A toy robot's face needs a nose that children recognise and can fit themselves. It sits on the flat front of a 3 mm face panel, at a 1.6 mm hole on the centre line. Taking that hole as datum, the eyes' lower edges are 11.2 mm above it and the face's lower edge is 11.1 mm below. The kit's common screw is to be used: 2.3 x 7 mm, with a 5.5 mm washer head. Nothing loads the nose except fingers. Quantity: 20,000 a year.

The screw sets the size. Its 5.5 mm head should lie wholly on the nose, and its 7 mm length must pass the nose and still reach through the face. A 4 mm thickness leaves 3 mm, which is the face's full thickness, so the nose is laser cut from 4 mm plywood, a separate sheet from the panels' 3 mm.

The shape is a rounded triangle, about 9 mm wide and 9 mm high, with three bowed sides. The bow gives the screw's head room: at the height of the 2.5 mm hole the nose is 7.8 mm wide, and it reaches 3.5 mm below the hole's centre. Corners of 1 mm radius leave no sharp points for fingers on the nose itself.

The common screw is pointed, and fingers reach behind the face when the mouth is open. With a nose of the panels' 3 mm plywood, the tip would stand 7 - 3 - 3 = 1 mm out there. With 4 mm it ends level with the face's back, as 7 - 4 - 3 = 0, and the common screw stays. That leaves nothing to spare, so nose and face together must measure no less than the screw's length; this is checked on each delivery of plywood and screws. The screw's tapered end grips the face less than full thread would, which is acceptable as only fingers load the nose.

The part in CadQuery (millimetres):

```python
"""Nose."""

import cadquery as cq


def pair(x, y):
    """A point and its mirror image."""
    return [(-x, y), (x, y)]


NOSE_T = 4  # brings the 7 mm screw's tip level with the back of the 3 mm face
CORNER_R = 1
SCREW_HOLE = 2.5
NOSE_WIDTH = 9
NOSE_UP = 5.6
NOSE_DOWN = 2.9
NOSE_SIDE_R, NOSE_BASE_R = 12, 16


left, right = pair(NOSE_WIDTH / 2, -NOSE_DOWN)
result = (
    cq.Workplane("XY")
    .moveTo(*left)
    .radiusArc((0, NOSE_UP), NOSE_SIDE_R)
    .radiusArc(right, NOSE_SIDE_R)
    .radiusArc(left, NOSE_BASE_R)
    .close()
    .extrude(NOSE_T)
    .edges("|Z")
    .fillet(CORNER_R)
    .faces(">Z")
    .workplane(origin=(0, 0, NOSE_T))
    .hole(SCREW_HOLE)
)
```
